A fingertip pushes this knob to lock a compass needle for the post. The knob sits on a small lever on the side of the compass box. Depths are from the lever's front face.

- The lever is 1.5 mm thick and has a 2.5 mm hole for the knob, 7 mm from its pivot. The pivot screw's head is 4.4 mm across.
- Behind the lever, the box wall starts 2.7 mm down at this spot. It has a hole 3 mm wide whose flat depth ends 4.2 mm down. The knob must stop the lever in that hole, after 1.5 mm of travel from side to side.
- Moving the lever takes about 6 N. Allow for 20 N against the stop.
- It must never come loose. 1,000 a year.

One turned piece does both jobs, as handle in front and stop pin behind. It is brass C260, which is ductile enough to be staked.

The handle is a 4.5 mm ball on a 3.2 mm neck, which seats on the lever's face. It clears the pivot screw's head by about 2.5 mm. A 2.4 mm shank passes through the hole and is spread behind the lever to 3.2 mm, so that it can't pull out.

The pin is 1.5 mm thick: in a 3 mm hole that leaves exactly the 1.5 mm of travel. It ends 3.9 mm behind the lever's face, so it reaches 1.2 mm into the wall and stays clear of the hole's bottom. With 20 N at its very tip, 2 mm from the staked head, it sees 20 x 2/0.33 = 121 MPa, which hard-drawn brass bar takes.

CAD program (FreeCAD, mm):

```python
"""Lock knob. As staked in the lever (CAM_T thick), whose front face is z = 0."""

import FreeCAD as App
import Part
from FreeCAD import Vector

CAM_T = 1.5
KNOB_D = 4.5
KNOB_NECK = 3.2
KNOB_H = 4.5
KNOB_SHANK = 2.4
KNOB_PEEN_D = 3.2
KNOB_PEEN = 0.4
KNOB_PIN = 1.5
KNOB_PIN_L = 3.9


def turned(*corners):
    """A half section of (diameter, z), revolved about z."""
    points = [Vector(d / 2, 0, z) for d, z in corners]
    face = Part.Face(Part.makePolygon(points + points[:1]))
    return face.revolve(Vector(0, 0, 0), Vector(0, 0, 1), 360)


knob = turned(
    (0, -KNOB_PIN_L),
    (KNOB_PIN, -KNOB_PIN_L),
    (KNOB_PIN, -CAM_T - KNOB_PEEN),
    (KNOB_PEEN_D, -CAM_T - KNOB_PEEN),
    (KNOB_PEEN_D, -CAM_T),
    (KNOB_SHANK, -CAM_T),
    (KNOB_SHANK, 0),
    (KNOB_NECK, 0),
    (KNOB_NECK, 1),
    (0, 1),
)
ball = Part.makeSphere(KNOB_D / 2, Vector(0, 0, KNOB_H - KNOB_D / 2))

result = knob.fuse(ball).removeSplitter()
Part.show(result)
```
